In a boat's steering drive, a carriage runs between two end housings on a pair of these rods, which also hold the whole drive together.

Measure from the middle of the travel. The housings' inner faces are at 175 mm to each side. Each housing is 110 long with a 12 mm bore, and a 15 mm plate with the same bore closes it. The carriage has 16 mm polymer bushes, centred 22 to each side of its middle, and moves 101.5 each way.

At worst the steering load tries to tip the carriage along the rods with 190 N m, shared by both. The housings must not creep together. Spray gets in, and the bushes may run wet. Output is 24 rods a year.

Wet polymer bushes want a smooth rod that doesn't rust, so this is cold-drawn stainless 316, with its running length ground to 15.95 mm.

The worst bending comes at the end of travel. One rod's 95 N m gives 95 / 0.35 = 271 N at each housing; at the bush farthest from its housing that makes 271 × 0.2545 = 69 N m, or 173 MPa in the 16 mm section. The bar's proof stress is 350.

Beyond 175 mm the rod steps down to 11.95, which fits the bores. The shoulders set the housings' distance, and the nuts pull housing and plate against them. This step ends 2 mm inside the plate's outer face, so the nut clamps the plate and not the rod. The M10 ends start with a 3 mm relief and reach 317 mm from the middle, enough for washer and lock nut.

The part in CadQuery (millimetres):

```python
"""Guide rod."""

import cadquery as cq

PITCH = {3: 0.5, 4: 0.7, 5: 0.8, 6: 1, 8: 1.25, 10: 1.5, 12: 1.75, 16: 2}


def turned(profile):
    """A solid of revolution about z through (radius, z)."""
    return cq.Workplane("XZ").polyline(profile).close().revolve(360, (0, 0, 0), (0, 1, 0))


RELIEF = 3  # width of the groove behind a turned thread


def stud_end(d, z0, z1):
    """The profile of a thread from a shoulder at z0, with its relief, to its chamfered tip."""
    root = d / 2 - 0.75 * PITCH.get(d, 2)
    return [(root, z0), (root, z0 + RELIEF), (d / 2, z0 + RELIEF), (d / 2, z1 - 1), (d / 2 - 1, z1)]


SPAN = 175
HOUSING_LENGTH = 110
SUPPORT_T = 15
OUTSIDE = SPAN + HOUSING_LENGTH + SUPPORT_T
GUIDE_D = 16
TIE_D = 12
FIT = 0.05
GUIDE_PROFILE = [
    ((GUIDE_D - FIT) / 2, SPAN - 0.5),
    ((GUIDE_D - FIT) / 2 - 0.5, SPAN),
    ((TIE_D - FIT) / 2, SPAN),
    ((TIE_D - FIT) / 2, OUTSIDE - 2.5),
    ((TIE_D - FIT) / 2 - 0.5, OUTSIDE - 2),
    *stud_end(10, OUTSIDE - 2, OUTSIDE + 17),
]
profile = GUIDE_PROFILE

result = turned([(0, -profile[-1][1]), *((r, -z) for r, z in profile[::-1]), *profile, (0, profile[-1][1])])
```
